A small hood on a robot's forearm brings air and signals out toward the gripper. This part closes the hood's front and carries the connectors. Origin: middle of the hood's lower edge, mm.
- Hood face: 58 wide at the foot, sides 10 high, then sloping in to a ridge 25 high. Its flat underside rests on the forearm.
- Hood opening: 40 wide at the foot and 21 high, narrowing above half height.
- Two M3 threads in the hood at (±24, 5).
- Two air unions with M5 threads 4 long and hexagons 8 across flats.
- One signal socket with an M8 × 0.5 thread and a flange 13 across, screwed in from the front.
- Nuts inside can't be reached once the hood is closed.
- Plugs are pushed in and pulled out by hand. 600 a year.

With no access for nuts, the plate itself has to hold the threads. I make it from 4 mm S235: five turns for the M5 unions and eight for the fine M8 thread. It is laser cut to the hood's outline, tapped and zinc plated.

The unions go at (±12.5, 10) and the socket between them at (0, 14). All three tails then pass into the hood's opening. Raising the socket by 4 mm puts its centre 13.1 mm from each union, which leaves 2 mm between its flange and the nearest corner of a hexagon.

Two 3.4 mm holes at (±24, 5) take the screws into the hood, outside the opening and clear of the unions. The plate stays flat, so it needs no tool of its own.

The part in FreeCAD (millimetres):

```python
"""Outlet plate."""

import FreeCAD as App
import Part
from FreeCAD import Vector

CLEAR = {3: 3.4, 4: 4.5, 6: 6.6}
AIR_D, USER_D = 5, 8
HOOD_LENGTH = 64
HOOD_HALF = 29
HOOD_ROWS = [(0, 7, 10), (12, 8, 17), (28, 9, 24), (45, 9, 25), (HOOD_LENGTH, 9, 25)]  # x, height of the side, height of the ridge
OUTLET_T, OUTLET_SPOTS, OUTLET_AIR, OUTLET_USER = 4, [(-24, 5), (24, 5)], [(-12.5, 10), (12.5, 10)], (0, 14)


def upright_edges(shape, y):
    """The edges along the plate's thickness at height y of the section."""
    return [
        e for e in shape.Edges
        if abs(e.CenterOfMass.y - y) < 1e-4 and abs(e.CenterOfMass.z - OUTLET_T / 2) < 1e-4
    ]


def hood_prism(side, ridge, length):
    corners = [
        (-HOOD_HALF, 0),
        (HOOD_HALF, 0),
        (HOOD_HALF - 0.5, side + 1),
        (13, ridge),
        (-13, ridge),
        (0.5 - HOOD_HALF, side + 1),
    ]
    points = [Vector(x, y, 0) for x, y in corners]
    prism = Part.Face(Part.makePolygon(points + points[:1])).extrude(Vector(0, 0, length))
    prism = prism.makeFillet(4, upright_edges(prism, side + 1))
    return prism.makeFillet(14, upright_edges(prism, ridge))


def drills(spots, d):
    return [Part.makeCylinder(d / 2, OUTLET_T, Vector(x, y, 0)) for x, y in spots]


OUTLET_TAPS = drills(OUTLET_AIR, AIR_D) + drills([OUTLET_USER], USER_D)

part = hood_prism(*HOOD_ROWS[-1][1:], OUTLET_T)
result = part.cut(drills(OUTLET_SPOTS, CLEAR[3]) + OUTLET_TAPS)
Part.show(result)
```
